This piece ties a wheel axle to the frame of a hand truck, one on each side; the shop needs 120 a year.

Positions are from the upright's centreline (forward positive) and the floor.
- Axle: 20 mm, 56 mm behind and 112.5 mm up. It carries 1.26 kN per side when the loaded truck is tipped back.
- Upright: aluminium box, 50 mm deep, rising from the floor.
- Foot: aluminium box 30 × 30 × 4, on the floor from 25 to 470 mm forward, its outer side flush with the upright's. Its tip can be pushed up with 650 N, and beside a weld its metal is good for only about 110 MPa.
- Outward there are 20 mm from these flush faces to the wheel's hub, partly needed for a spacer.
- A load tray comes down from 240 mm forward, so stay behind that.

The axle sits behind the upright and the foot runs out in front, so one flat plate against their flush outer faces can join all three. It is 6 mm 6061-T6, laser cut and welded on, which leaves 14 mm for the spacer.

The front end is set by the foot. Unsupported, the foot would carry 650 N × 445 mm at the upright, which is 90 MPa in softened metal. With the plate running to 150 mm forward, the free length drops to 320 mm and the stress to 65 MPa.

The lower edge is 8 mm above the floor, which leaves a land on the foot for the weld. The plate rises to 245 mm along the upright, and its front edge stops 7 mm short of the upright's front corner there, again for a weld. The axle hole is 20.3 mm, with 13.8 mm of metal behind it; the pressure is 1,260 / (20 × 6) = 10.5 MPa. A large window removes metal from the middle of the gusset.

CAD program (OpenSCAD, mm):

```openscad
// Wheel plate, drawn lying flat: x runs forward from the upright's centreline, y up from the floor, z through the thickness.
//
// AXLE_Y is the axle's place along x, and AXLE_Z its height along y.

$fn = 96;

HEAVY_PLATE = 6;
SHAFT_HOLE = 20.3;
WHEEL_PLATE = [[-25, 8, 10], [150, 8, 5], [150, 175, 20], [18, 195, 15], [18, 245, 5], [-42, 245, 15], [-80, 130, 20], [-80, 95, 20]];
WHEEL_PLATE_WINDOW = [[45, 50, 12], [126, 50, 12], [126, 152, 12], [45, 164, 12]];
AXLE_Y = -56;
WHEEL_D = 225;
AXLE_Z = WHEEL_D / 2;
eps = 0.01;

function xy(c) = [c[0], c[1]];
function unit(v) = v / norm(v);

// The arc that rounds corner p, between its neighbours before and after.
function corner_arc(before, p, after, r) =
    let (
        a = unit(before - p),
        b = unit(after - p),
        half = acos(a * b) / 2,
        centre = p + unit(a + b) * r / sin(half),
        from = p + a * r / tan(half) - centre,
        start = atan2(from[1], from[0]),
        sweep = sign(cross(b, a)) * (180 - 2 * half),
        steps = ceil($fn * abs(sweep) / 360)
    )
    [for (i = [0:steps])
        let (t = start + sweep * i / steps)
        centre + r * [cos(t), sin(t)]];

// A polygon from [x, y, corner radius].
module outline(corners) {
    n = len(corners);
    polygon([
        for (i = [0:n - 1])
            each corner_arc(
                xy(corners[(i + n - 1) % n]),
                xy(corners[i]),
                xy(corners[(i + 1) % n]),
                corners[i][2]
            )
    ]);
}

difference() {
    linear_extrude(HEAVY_PLATE)
        outline(WHEEL_PLATE);
    translate([0, 0, -eps])
        linear_extrude(HEAVY_PLATE + 2 * eps)
            outline(WHEEL_PLATE_WINDOW);
    translate([AXLE_Y, AXLE_Z, -eps])
        cylinder(d = SHAFT_HOLE, h = HEAVY_PLATE + 2 * eps);
}
```
